- Fixed foot of a robot arm; the first joint turns on top. 1,500 a year.
- Datum: joint axis on the table top.
- Table: four M8 threads on a 140 circle at 45°, and two 6 mm dowels at x = ±68, standing 10 high. A 3 mm closing plate lies between, held to the foot by three M3 screws on a 136 circle, at 18°, 162° and 270°.
- Joint output: a disc of 89.9 facing down at height 32, with eight M5 threads on a 76 circle, the first at 22.5°, and a 4 mm dowel at x = −38. A circuit board covers its middle to 64.2.
- A lip seal, 90 × 100 × 6, runs on the joint's body above the disc.
- A trim ring of 117.3 bore sits at height 48. The turning housing begins at 78.
- Cable socket at the rear: 26 hole, four M3 on a 27 square. Wires turn from the axis to it, tied to a saddle that one M3 holds from below at y = 43.
- Earth: an M4 screw from below at x = 42 for the lug inside, and an M4 at x = −23, level with the socket's centre, for the lead outside.
- Loads: 229 N m about the axis, 250 N m tilting.
- Coolant splashes.

The load comes in at a disc 32 above the table and leaves through four bolts at its rim. An 8 mm web carries the disc. From the web's edge a ring wall, 4.7 mm at its thinnest, rises round the joint to the neck, and from there a cone with walls of 4.7 to 8 mm leads down to the foot. The web is open to 65, so the circuit board stays clear.

The hollow below widens downwards, and the wires turn there towards a box at the rear. Every wall can be drafted from below or above, so A356 is cast in a gravity die without a sand core. Milling then makes the seats for joint, seal and trim ring, the foot, the socket face and the holes.

The M8 heads sit in open pockets on pads 7 mm thick. One dowel enters a round hole of 6.03, the other a slot 7 long that lies along their line, so their spacing can't bind. Half-millimetre leads help the arm drop on. The socket wall is 9 thick, enough for blind M3 threads that don't leak.

The model, in CadQuery:

```python
"""Base."""

import math
import cadquery as cq

SHOULDER_HEIGHT = 185
SEAT = 92  # from the link's corner to the seat of its drive
SLIP = 0.03
PITCH = {3: 0.5, 4: 0.7}
TAP_DRILL = {3: 2.5, 4: 3.3}
CLEAR = {5: 5.5, 8: 9}
DOWEL_SLIP = 4.1
EARTH_THREAD = 6
RING_START, RING_SPIGOT = 48, 117
FLANGE = 5
SEAL_WIDTH = 6
PILOT = 6

# The large drive
BODY, LENGTH, SENSOR, WEB = 90, 46, 10, 8
LINK_CIRCLE, LINK_N, LINK_M = 76, 8, 5
SEAL = BODY + 10
WINDOW = LINK_CIRCLE - 2 * LINK_M - 1


def polar(radius, angle):
    return radius * math.cos(math.radians(angle)), radius * math.sin(math.radians(angle))


def circle(diameter, count, first=None):
    """Places on a bolt circle; they straddle the x axis unless the first angle is given."""
    return [polar(diameter / 2, (180 / count if first is None else first) + 360 * k / count) for k in range(count)]


BASE_FOOT, BASE_NECK, BASE_TOP, BASE_WALL, BASE_PLATE = 154, 121, 62, 5, 3
BASE_BOLTS = circle(140, 4)
BASE_PAD = 10
BASE_POCKET = 15
BASE_PIN = 6
BASE_PINS = circle(136, 2, 0)
PLATE_SCREWS = [polar(68, a) for a in (18, 162, 270)]
PIN_HOLE, PIN_SLOT, PIN_LEAD = BASE_PIN + SLIP, 7, 0.5  # one dowel slips into a hole, the other into a slot that lies along their line
BOX_WIDTH, BOX_REACH, BOX_TOP, INLET, INLET_HEIGHT, INLET_WALL, BASE_THREAD = 64, 98, 46, 26, 24, 9, 6.5
INLET_SCREWS = circle(27 * math.sqrt(2), 4)
BASE_FLOOR = SHOULDER_HEIGHT - SEAT - FLANGE - LENGTH - SENSOR  # on which the drive's output sits
BASE_ROOF = BASE_FLOOR - WEB
EARTH = [(42, 0)]
SADDLE_SCREW = [(0, 43)]
INLET_EARTH = [(-23, 0)]


def broken(points):
    """An outline with its chamfers: a point (u, v, c) loses c along both of its edges."""
    out = []
    for k, p in enumerate(points):
        if len(p) == 2:
            out.append(p)
            continue
        for q in (points[k - 1], points[(k + 1) % len(points)]):
            share = p[2] / math.dist(p[:2], q[:2])
            out.append((p[0] + (q[0] - p[0]) * share, p[1] + (q[1] - p[1]) * share))
    return out


def turned(points):
    """A half section (radius, z), revolved."""
    return cq.Workplane("XZ").polyline(broken(points)).close().revolve(360, (0, 0, 0), (0, 1, 0))


def rounded(width, depth, radius, y, z, height):
    """A block with round corners and a draft of 2 degrees."""
    return (
        cq.Workplane("XY", origin=(0, y, z))
        .sketch().rect(width, depth).vertices().fillet(radius).finalize()
        .extrude(height, taper=2)
    )


def tongue(x, y, width, z, height, draft, length=20):
    """A block with a round end at x, y that runs outward from there and widens upward."""
    wide = width + 2 * height * math.tan(math.radians(draft))
    return (
        cq.Workplane(cq.Plane((x, y, z), (x, y, 0), (0, 0, 1)))
        .center(length / 2, 0)
        .slot2D(length + width, width)
        .workplane(offset=height)
        .slot2D(length + wide, wide)
        .loft(ruled=True)
    )


def base_outside():
    """The cone with its bolt pockets, and the connector box behind it."""
    foot, neck, spigot, step = BASE_FOOT / 2, BASE_NECK / 2, RING_SPIGOT / 2, RING_START
    outside = (
        turned([(0, BASE_PLATE), (foot, BASE_PLATE), (foot - 0.2, BASE_PAD - 1), (neck + 6, 28), (neck, step),
                (spigot, step), (spigot, BASE_TOP, 0.5), (0, BASE_TOP)])
        .edges("%CIRCLE").filter(lambda e: abs(e.radius() - neck - 6) < 0.01)
        .fillet(120)
    )
    box = rounded(BOX_WIDTH, 50, 8, BOX_REACH - 22, BASE_PLATE, BOX_TOP - BASE_PLATE).faces(">Z").edges().fillet(4)
    outside = outside.union(box)
    for x, y in BASE_BOLTS:
        outside = outside.cut(tongue(x, y, BASE_POCKET, BASE_PAD, step - BASE_PAD, 1.5))
    return outside


def base_hollow():
    """The room under the base's web, in which the harness turns to the connector."""
    wide = BASE_FOOT / 2 - BASE_WALL
    cup, peak = BODY / 2 + 6, RING_START - 6
    hollow = (
        turned([(0, -2), (wide + 1, -2), (wide - 10.5, BASE_ROOF), (cup + 6.5, peak, 1.5), (0, peak)])
        .union(rounded(BOX_WIDTH - 2 * BASE_WALL, 60, 5, BOX_REACH - INLET_WALL - 30, -2, BOX_TOP - BASE_WALL + 2))
        .cut(turned([(0, BASE_ROOF), (cup - 2, BASE_ROOF), (cup, BASE_ROOF + 2), (cup + 1, peak + 1), (0, peak + 1)]))
    )
    for x, y in BASE_BOLTS:
        hollow = hollow.cut(tongue(x, y, BASE_POCKET + 2 * BASE_WALL, -3, peak + 4, 2))
    for places, width in ((BASE_PINS, BASE_PIN + 7), (PLATE_SCREWS, 8)):
        for x, y in places:
            hollow = hollow.cut(tongue(x, y, width, -3, peak, 2))
    return hollow


# The bores that take the drive's output, from the rim to the floor: seal seat, relief, pilot and window
socket = turned([
    (0, BASE_TOP + 8), (SEAL / 2 + 1, BASE_TOP + 8), (SEAL / 2 + 1, BASE_TOP),
    (SEAL / 2, BASE_TOP, 0.5), (SEAL / 2, BASE_TOP - SEAL_WIDTH),
    (BODY / 2 + 2, BASE_TOP - SEAL_WIDTH), (BODY / 2 + 2, BASE_FLOOR + PILOT),
    (BODY / 2, BASE_FLOOR + PILOT, 0.5), (BODY / 2, BASE_FLOOR),
    (WINDOW / 2, BASE_FLOOR), (WINDOW / 2, BASE_ROOF - 3), (0, BASE_ROOF - 3),
])

base = (
    base_outside()
    .cut(base_hollow())
    .cut(cq.Workplane("XY", origin=(0, BOX_REACH, 0)).box(200, 50, 200, centered=(True, False, True)))
    .cut(socket)
)

# Holes through the web
base = (
    base.copyWorkplane(cq.Workplane("XY", origin=(0, 0, BASE_ROOF)))
    .pushPoints(circle(LINK_CIRCLE, LINK_N)).circle(CLEAR[LINK_M] / 2).cutBlind(WEB)
    .pushPoints(circle(LINK_CIRCLE, 1, 180)).circle(DOWEL_SLIP / 2).cutBlind(WEB)
    .pushPoints(EARTH).circle(4 / 2).cutBlind(WEB)
    .pushPoints(SADDLE_SCREW).circle(3 / 2).cutBlind(WEB)
)

# The inlet; tapped holes are drilled two pitches deeper
base = (
    base.copyWorkplane(cq.Workplane("XZ", origin=(0, BOX_REACH, INLET_HEIGHT)))
    .circle(INLET / 2).cutBlind(INLET_WALL + 2)
    .pushPoints(INLET_SCREWS).circle(3 / 2).cutBlind(BASE_THREAD)
    .pushPoints(INLET_SCREWS).circle(TAP_DRILL[3] / 2).cutBlind(BASE_THREAD + 2 * PITCH[3])
    .pushPoints(INLET_EARTH).circle(4 / 2).cutBlind(EARTH_THREAD)
    .pushPoints(INLET_EARTH).circle(TAP_DRILL[4] / 2).cutBlind(EARTH_THREAD + 2 * PITCH[4])
)

# Bolts and locating dowels in the foot
pin_x = BASE_PINS[0][0]
pin_rims = (
    cq.selectors.BoxSelector((pin_x - 3.6, -3.6, BASE_PLATE - 0.1), (pin_x + 3.6, 3.6, BASE_PLATE + 0.1))
    + cq.selectors.BoxSelector((-pin_x - 3.6, -3.6, BASE_PLATE - 0.1), (-pin_x + 3.6, 3.6, BASE_PLATE + 0.1))
)
under = cq.Workplane("XY", origin=(0, 0, BASE_PLATE))
base = (
    base.copyWorkplane(under)
    .pushPoints(BASE_BOLTS).circle(CLEAR[8] / 2).cutBlind(BASE_PAD - BASE_PLATE)
    .pushPoints(BASE_PINS[:1]).circle(PIN_HOLE / 2).cutBlind(BASE_PAD + 1 - BASE_PLATE)
    .pushPoints(BASE_PINS[1:]).slot2D(PIN_SLOT, PIN_HOLE).cutBlind(BASE_PAD + 1 - BASE_PLATE)
    .edges(pin_rims).chamfer(PIN_LEAD)
)

# Tapped holes for the plate
base = (
    base.copyWorkplane(under)
    .pushPoints(PLATE_SCREWS).circle(3 / 2).cutBlind(BASE_THREAD)
    .pushPoints(PLATE_SCREWS).circle(TAP_DRILL[3] / 2).cutBlind(BASE_THREAD + 2 * PITCH[3])
)

result = base
```
